- 120 a year, for the drive of a rail cart.
- Takes torque from one side of a reducer to a flexible coupling.
- Datum: the reducer's middle plane, along the shaft.
- Reducer: hollow shaft, bore 60 mm, from the datum to 120 mm, key 18 x 11 x 100. A second shaft enters from the far side and comes up to the datum.
- Coupling half: bore 60 mm, 80 mm long, outer face at 246 mm, key 18 x 11 x 70. It must stay fixed on the shaft.
- The shaft must draw out of the reducer for service, and must not slip deeper in.
- Torque: 650 N m at the short peak, in both directions. The coupling passes no bending.

One end must slide and the other must stay put, so the two 60 mm seats get different fits. The reducer end is ground to 59.96 mm and slides. The coupling end is 60.06 mm and is pressed.

Between them a 70 mm collar runs from 120 to 166 mm. One shoulder stops the shaft at the reducer's hollow shaft, and the other locates the coupling. The shaft starts 1 mm from the datum, so it cannot touch its neighbour, and is 244 mm long.

Torque governs. Counting only the 53 mm left under a 7 mm keyway, 650 N m gives 22 MPa. The shorter key is the harder worked: 650 / 0.030 = 21.7 kN on 52 x 4 mm, or 104 MPa, before the press fit helps.

It is turned from quenched and tempered 42CrMo4, so the keyway's sides stand up to reversing. Centre holes in both ends carry it for grinding.

The model, in FreeCAD:

```python
"""Half shaft."""

import math
import FreeCAD as App
import Part
from FreeCAD import Vector

CENTRE_DEPTH = 5
COUPLING_KEY = (18, 11, 70, 7, 4.4)
REDUCER_KEY = (18, 11, 100, 7, 4.4)
SHAFT_D, COLLAR_D, COUPLING_X, COUPLING_L = 60, 70, 250, 80
COUPLING_SEAT, HOLLOW_SEAT = SHAFT_D + 0.06, SHAFT_D - 0.04  # pressed into a coupling, sliding in the reducer
COUPLING_GAP = 4
HALF_SHAFT_END = COUPLING_X - COUPLING_GAP
HOLLOW_HALF = 120


def broken(*corners):
    """A half section as (radius, z) points; a third number chamfers that corner."""
    points = []
    for before, here, after in zip(corners[-1:] + corners, corners, corners[1:] + corners):
        for other in (before, after) if len(here) == 3 else ():
            share = here[2] / math.dist(here[:2], other[:2])
            points.append((here[0] + (other[0] - here[0]) * share, here[1] + (other[1] - here[1]) * share))
        points += [here] if len(here) == 2 else []
    return points


def centre_hole(z, inward):
    """The end of a shaft that is held between centres, from its axis outward."""
    return [(0, z + inward * CENTRE_DEPTH), (CENTRE_DEPTH * math.tan(math.radians(30)), z)]


HALF_SHAFT = broken(*centre_hole(1, 1), (HOLLOW_SEAT / 2, 1, 1), (HOLLOW_SEAT / 2, HOLLOW_HALF), (COLLAR_D / 2, HOLLOW_HALF, 0.5), (COLLAR_D / 2, HALF_SHAFT_END - COUPLING_L, 0.5),
                    (COUPLING_SEAT / 2, HALF_SHAFT_END - COUPLING_L), (COUPLING_SEAT / 2, HALF_SHAFT_END - 1, 1), *centre_hole(HALF_SHAFT_END - 1, -1)[::-1])


def turned(points):
    half = Part.makePolygon([Vector(r, 0, z) for r, z in points + points[:1]])
    return Part.Face(half).revolve(Vector(0, 0, 0), Vector(0, 0, 1), 360)


def key_seat(key, d, at):
    """A shaft's closed keyway, on its +x side."""
    x, r = d / 2 - key[3], key[0] / 2
    low, high = at - key[2] / 2, at + key[2] / 2
    slot = Part.Wire([
        Part.LineSegment(Vector(x, r, low + r), Vector(x, r, high - r)).toShape(),
        Part.Arc(Vector(x, r, high - r), Vector(x, 0, high), Vector(x, -r, high - r)).toShape(),
        Part.LineSegment(Vector(x, -r, high - r), Vector(x, -r, low + r)).toShape(),
        Part.Arc(Vector(x, -r, low + r), Vector(x, 0, low), Vector(x, r, low + r)).toShape(),
    ])
    return Part.Face(slot).extrude(Vector(key[1], 0, 0))


shaft = turned(HALF_SHAFT)
shaft = shaft.cut(key_seat(REDUCER_KEY, SHAFT_D, HOLLOW_HALF / 2))
shaft = shaft.cut(key_seat(COUPLING_KEY, SHAFT_D, HALF_SHAFT_END - COUPLING_L / 2))

result = shaft
Part.show(result)
```
